The lower arm of a folding joystick leg is a thin laminate, 0.475 mm thick and 12.5 mm wide. A 0.5 mm stiffening plate goes over it, and your part lies between the two, bonded to both.

Measure from the shoulder's hinge line toward the elbow, which is at 27 mm.

- Two 1.45 mm pins line up the stack at 5.3 mm, 4.3 mm either side of the middle.
- A steel disc, 2 mm across and 0.25 mm thick, is to be housed flush at 17 mm on the centre line. A magnet under the folded arm pulls on it.
- When the leg folds, two cross strips of the upper arm drop to the part's level. They fill 0.9 to 3.8 mm and 23.2 to 26.1 mm. The bars that join them pass on either side, 13.7 mm apart inside.

The elbow is loaded with up to 0.5 N. Every gram on the arm has to be lifted by weak drives. 300 a year.

The spacer's thickness follows the steel disc: at 0.25 mm the disc lies flush and the stiffening plate bonds flat over it. Together they take the arm from 0.475 to 1.225 mm. Bonded solid, that is (1.225 / 0.475)³, or about 17 times as stiff, for little weight.

Phenolic laminate is light and stiff, bonds well to the arm and isn't drawn by the magnet. It is laser-cut from flat sheet.

The part runs from 4.2 to 22.5 mm, which leaves 0.4 mm to the folded strip at the shoulder and 0.7 mm to the one at the elbow. Its 12.5 mm width matches the arm and stays 0.6 mm clear of each bar. The pin holes are 1.5 mm, only 0.05 mm over the pins, as they locate the stack. The disc's hole is 2.2 mm, with 0.1 mm for glue all round.

The model, in CadQuery:

```python
"""Arm spacer."""

import cadquery as cq

SPACER = 0.25
PLAY = 0.2
ARM_W, CAP_FROM, CAP_TO = 12.5, 4.2, 22.5
PIN_PITCH = 8.6
ARM_PIN_D = 1.5
ARM_PIN_AT = 5.3
DOT_D, DOT_AT = 2, 17  # over the rim of the slider's magnet it holds the folded leg with 0.11 N against 0.06 N of weight and films
ARM_HOLES = [(ARM_PIN_AT, side * PIN_PITCH / 2, ARM_PIN_D) for side in (1, -1)]
start = CAP_FROM
end = CAP_TO
width = ARM_W
thickness = SPACER
holes = [*ARM_HOLES, (DOT_AT, 0, DOT_D + PLAY)]

sheet = cq.Workplane("XY").moveTo((start + end) / 2, 0).rect(end - start, width)
for x, y, diameter in holes:
    sheet = sheet.moveTo(x, y).circle(diameter / 2)

result = sheet.extrude(thickness)
```
